Body of a 60 mm square servo motor; it holds the stator and leads off its heat. Lengths run from the front end; heights from the axis.
- Length 64.5 mm
- Steel stator ring, 55.09 mm across, enters from the front; lies at 15.5 to 54.5 mm and needs a stop behind it
- End covers: 54.99 mm spigots, 3 mm long in front, 2.3 mm behind; a 55 × 1 mm O-ring and four M3 screws at each end, on a 63 mm circle, 32° from the flats' centre lines
- Customer's M4 bolts, 7 mm heads, pass along the corners on a 70 mm circle
- One side: socket with M2 screws at 54 mm, heights +12.5 and −8.5; three 1.1 mm leads through the wall at 57.5 mm, height −1.1; M3 earth screw at 57.2 mm, height +6.9; 2 mm dowel for the stator at 50.5 mm, height 0
- 3.8 N m torque; 95 °C
- 30,000 a year

The outline is the same over the whole length, so I saw the frame from an aluminium extrusion, which needs no draft. Its corners are relieved by 10 × 10 mm with a 6 mm root radius, which clears the 7 mm bolt heads.

The profile's bore is 52.6 mm. Boring to 55 mm from the front down to 54.5 mm leaves a 1.2 mm shoulder as the stator's stop. The same 55 mm takes both spigots. The stator is 0.09 mm oversize and shrinks in; at 95 °C about half of that grip is left, as aluminium grows more than steel. The wall at the flats is 2.5 mm.

A channel in the profile, 8.2 mm wide, gives the leads a way past the shoulder to a 5 × 8.2 mm window. Recesses 0.8 mm deep squeeze the O-rings by a fifth. The frame is anodised, with fits, threads and the milled earth seat masked, so that the earth screw meets bare metal.

The model, in FreeCAD:

```python
"""Stator frame. Bored from the front down to the shoulder on which the stator stops.

z = 0 is the frame's front end. A name that ends in _AT is a station counted from the motor's mounting face, 7.5 mm ahead of that end.
"""

import FreeCAD as App
import Part
from FreeCAD import Vector
from math import cos, hypot, radians, sin, tan

HALF = 30                                       # half of the square section
LOBE, EDGE_R, ROOT_R = 20, 2.5, 6               # the corners are relieved for the mounting bolts
FRAME_AT = 7.5
HOUSING_AT = 72
FRAME_L = HOUSING_AT - FRAME_AT
TIE_R, TIE_TURN = 31.5, 32                      # the end covers' M3 screws stand in every other lobe
LEAD_IN = 0.3
TAP_DRILL = {2: 1.6, 2.5: 2.05, 3: 2.5, 5: 4.2}
PITCH = {2: 0.4, 2.5: 0.45, 3: 0.5, 5: 0.8}
BORE_D = 55                                     # the frame's bore, which takes the stator and both spigots
REAR_SPIGOT = 2.3
EXTRUDED_BORE, CHANNEL_D = 52.6, 54.4           # left as the stator's shoulder, with a channel for the phase leads
SEAL_D = 57.8
SEAL_DEPTH = 0.8
TIE_THREAD = 11
POWER_AT, POWER_UP = 61.5, 2                    # middle of the power socket
POWER_SCREWS = 10.5
WINDOW_AT, WINDOW_UP, WINDOW, WINDOW_R = 65, -1.1, (5, 8.2), 2     # way of the phase leads
EARTH_AT, EARTH_UP, EARTH_SEAT = 64.7, 6.9, (10, 6, 0.2)           # M3 in the thick wall behind the stack, on a milled seat that is masked in anodising
DOWEL_AT = 58
DOWEL_D = 2
STACK_AT, LAMINATION_T, LAMINATIONS = 23, 0.5, 78
STACK_L = LAMINATIONS * LAMINATION_T
STACK_END = STACK_AT + STACK_L


def polar(r, turn):
    return r * cos(radians(turn)), r * sin(radians(turn))


def circle_of(r, count, turn=0):
    return [polar(r, turn + 360 * k / count) for k in range(count)]


def side(height, along=0, up=0):
    """A point on the sockets' side of a piece."""
    return Vector(-height, up, along)


def half_section(points):
    """The (radius, z) outline of a round piece."""
    corners = [Vector(r, 0, z) for r, z in points]
    return Part.Face(Part.makePolygon(corners + corners[:1]))


def turned(points):
    """The round piece with this half section."""
    return half_section(points).revolve(Vector(0, 0, 0), Vector(0, 0, 1), 360)


def drilled(size, thread):
    """Depth of the full diameter under a blind thread."""
    return thread + 3 * PITCH[size]


def tapped_hole(size, thread):
    """A blind tapped hole that goes down from z = 0, with the drill's run-out and point."""
    core, depth = TAP_DRILL[size] / 2, drilled(size, thread)
    return turned([(0, 0), (size / 2, 0), (size / 2, -thread), (core, -thread), (core, -depth), (0, -depth - core * tan(radians(20)))])


def upright_edges(shape, distance):
    """The edges along z that stand at this distance from the axis."""
    return [e for e in shape.Edges
            if e.BoundBox.ZLength > 1 and abs(hypot(e.CenterOfMass.x, e.CenterOfMass.y) - distance) < 0.01]


def body(length):
    """The square with relieved corners that runs the length of the motor."""
    wide = Part.makeBox(2 * HALF, 2 * LOBE, length, Vector(-HALF, -LOBE, 0))
    tall = Part.makeBox(2 * LOBE, 2 * HALF, length, Vector(-LOBE, -HALF, 0))
    cross = wide.fuse(tall).removeSplitter()
    cross = cross.makeFillet(ROOT_R, upright_edges(cross, hypot(LOBE, LOBE)))
    return cross.makeFillet(EDGE_R, upright_edges(cross, hypot(HALF, LOBE)))


FRAME_END = [(SEAL_D / 2, 0), (SEAL_D / 2, SEAL_DEPTH), (BORE_D / 2 + LEAD_IN, SEAL_DEPTH), (BORE_D / 2, SEAL_DEPTH + LEAD_IN)]
SHOULDER, SPIGOT_SEAT = STACK_END - FRAME_AT, FRAME_L - REAR_SPIGOT - 0.2
POWER_HOLES = [(POWER_AT - FRAME_AT, POWER_UP + s * POWER_SCREWS) for s in (1, -1)]
EARTH_HOLE, DOWEL_HOLE = (EARTH_AT - FRAME_AT, EARTH_UP), (DOWEL_AT - FRAME_AT, 0)


def frame_section():
    """The extruded frame, before it is machined."""
    channel = Part.makeBox(HALF, WINDOW[1], FRAME_L, Vector(-HALF, WINDOW_UP - WINDOW[1] / 2, 0))
    channel = channel.common(Part.makeCylinder(CHANNEL_D / 2, FRAME_L))
    return body(FRAME_L).cut(Part.makeCylinder(EXTRUDED_BORE / 2, FRAME_L)).cut(channel)


def lead_window():
    window = Part.makeBox(10, WINDOW[1], WINDOW[0],
                          side(HALF, WINDOW_AT - FRAME_AT - WINDOW[0] / 2, WINDOW_UP - WINDOW[1] / 2))
    return window.makeFillet(WINDOW_R, [e for e in window.Edges if e.BoundBox.XLength > 1])


def earth_seat():
    length, width, depth = EARTH_SEAT
    rear, up = EARTH_HOLE
    front, r = rear - (length - width), width / 2
    a, b = side(HALF, front, up - r), side(HALF, rear, up - r)
    c, d = side(HALF, rear, up + r), side(HALF, front, up + r)
    outline = Part.Wire([
        Part.LineSegment(a, b).toShape(),
        Part.Arc(b, side(HALF, rear + r, up), c).toShape(),
        Part.LineSegment(c, d).toShape(),
        Part.Arc(d, side(HALF, front - r, up), a).toShape(),
    ])
    return Part.Face(outline).extrude(Vector(depth, 0, 0))


frame = frame_section()
frame = frame.cut(turned([(0, 0), *FRAME_END, (BORE_D / 2, SHOULDER), (0, SHOULDER)]))
frame = frame.cut(turned([(0, FRAME_L), *[(r, FRAME_L - z) for r, z in FRAME_END], (BORE_D / 2, SPIGOT_SEAT), (0, SPIGOT_SEAT)]))
frame = frame.removeSplitter()

tie_hole = tapped_hole(3, TIE_THREAD)
tie_hole_front = tie_hole.rotated(Vector(0, 0, 0), Vector(1, 0, 0), 180)
for x, y in circle_of(TIE_R, 4, TIE_TURN):
    frame = frame.cut(tie_hole.translated(Vector(x, y, FRAME_L)))
    frame = frame.cut(tie_hole_front.translated(Vector(x, y, 0)))

for d, spots in ((2, POWER_HOLES), (3, [EARTH_HOLE]), (DOWEL_D, [DOWEL_HOLE])):
    for along, up in spots:
        frame = frame.cut(Part.makeCylinder(d / 2, 10, side(HALF, along, up), Vector(1, 0, 0)))
frame = frame.cut(lead_window())
frame = frame.cut(earth_seat())

result = frame.removeSplitter()
Part.show(result)
```
